Two of these reduction gears work in each small greased gearbox, 12,000 a year in all, loose on fixed 1.97 mm pins. All teeth are module 0.4 at 20°, pinions shifted +0.3 and wheels −0.3: the gear is driven either by a 12-tooth pinion 6.8 mm away or by the pinion of an identical gear 6.4 mm away, and it drives a 22-tooth wheel, 1.8 mm wide, also 6.4 mm away. Along the pin it has 4.7 mm, and the driven wheel begins 2.3 mm after this gear's own first face; the gearbox wall leaves 4.88 mm of radius round the pin, the driving teeth carry up to 39 N at stall, and the speed reaches 3,300 rpm.

The centres fix the teeth: 2 × 6.8 / 0.4 − 12 = 22 on the wheel and 2 × 6.4 / 0.4 − 22 = 10 on the pinion. The wheel's tips reach 4.68 mm, inside the 4.88 mm allowed.

A 10-tooth pinion right against a wheel leaves no run-out for a hob, so both are metal injection moulded as one piece in 42CrMo4. The bore is reamed to 2.00 mm and the gear hardened to 50 HRC. With the load at the tip, the pinion's root sees 39 × 0.9 × 6 / (1.8 × 0.604²) = 320 MPa, and the steel bears 400. The roots are rounded.

The wheel is 1.8 mm wide, which leaves 0.5 mm to the next one. The whole is 4.5 mm long, for 0.2 mm of end play. Its last 0.3 mm is a plain 3.1 mm hub, which keeps the teeth off the neighbouring part.

CAD program (FreeCAD, mm):

```python
"""Cluster gear."""

import FreeCAD as App
import Part
from FreeCAD import Vector
from math import acos, atan2, cos, degrees, pi, radians, sin, tan

PIN_BORE = 2
END_PLAY = 0.1
MODULE, PRESSURE, SHIFT, BACKLASH, TOOTH_ROOT_R = 0.4, 20, 0.3, 0.03, 0.14
Z_WHEEL = 22
Z_PINION = 10
WHEEL_W = 1.8
STAGE = 2.3
CLUSTER_HUB_D = 3.1
CLUSTER_HUB_L = 0.3
CLUSTER_L = 2 * STAGE - END_PLAY


def polar(r, angle):
    return Vector(r * cos(radians(angle)), r * sin(radians(angle)), 0)


def gear_outline(teeth, shift):
    """Involute teeth with rounded roots, the first on +x."""
    pitch_r, alpha = MODULE * teeth / 2, radians(PRESSURE)
    base_r, tip_r, root_r = pitch_r * cos(alpha), pitch_r + MODULE * (1 + shift), pitch_r - MODULE * (1.25 - shift)
    half = (MODULE * (pi / 2 + 2 * shift * tan(alpha)) - BACKLASH) / (2 * pitch_r) + tan(alpha) - alpha

    def flank(r):
        roll = acos(min(base_r / r, 1))
        return degrees(half - tan(roll) + roll)

    radii = (root_r, pitch_r + MODULE * shift / 2, tip_r)
    root, middle, tip = [polar(r, flank(r)) for r in radii]
    circle = Part.Arc(root, middle, tip).toShape().Curve
    center, flank_r = circle.Center, circle.Radius

    # The root rounding touches the root circle and the flank arc from outside
    a, b, d = root_r + TOOTH_ROOT_R, flank_r + TOOTH_ROOT_R, center.Length
    root_angle = degrees(atan2(center.y, center.x) + acos((a**2 + d**2 - b**2) / (2 * a * d)))
    round_center = polar(a, root_angle)
    to_root = polar(-1, root_angle)
    to_flank = (center - round_center) * (1 / b)
    to_corner = to_root + to_flank
    upper = [
        polar(root_r, root_angle),
        round_center + to_corner * (TOOTH_ROOT_R / to_corner.Length),
        round_center + to_flank * TOOTH_ROOT_R,
        middle,
        tip,
    ]
    lower = [Vector(p.x, -p.y, 0) for p in upper]

    step = 360 / teeth
    tooth = [
        Part.Arc(lower[0], lower[1], lower[2]).toShape(),
        Part.Arc(lower[2], lower[3], lower[4]).toShape(),
        Part.Arc(lower[4], polar(tip_r, 0), upper[4]).toShape(),
        Part.Arc(upper[4], upper[3], upper[2]).toShape(),
        Part.Arc(upper[2], upper[1], upper[0]).toShape(),
        Part.Arc(upper[0], polar(root_r, step / 2), polar(root_r, step - root_angle)).toShape(),
    ]

    edges = [e.rotated(Vector(0, 0, 0), Vector(0, 0, 1), k * step) for k in range(teeth) for e in tooth]
    return Part.Face(Part.Wire(edges))


length = CLUSTER_L
hub_length = CLUSTER_HUB_L

wheel = gear_outline(Z_WHEEL, -SHIFT).extrude(Vector(0, 0, WHEEL_W))
pinion = gear_outline(Z_PINION, SHIFT).extrude(Vector(0, 0, length - hub_length))
hub = Part.makeCylinder(CLUSTER_HUB_D / 2, length)
bore = Part.makeCylinder(PIN_BORE / 2, length + 2, Vector(0, 0, -1))

gear = wheel.multiFuse([pinion, hub]).removeSplitter().cut(bore)

result = gear
Part.show(result)
```
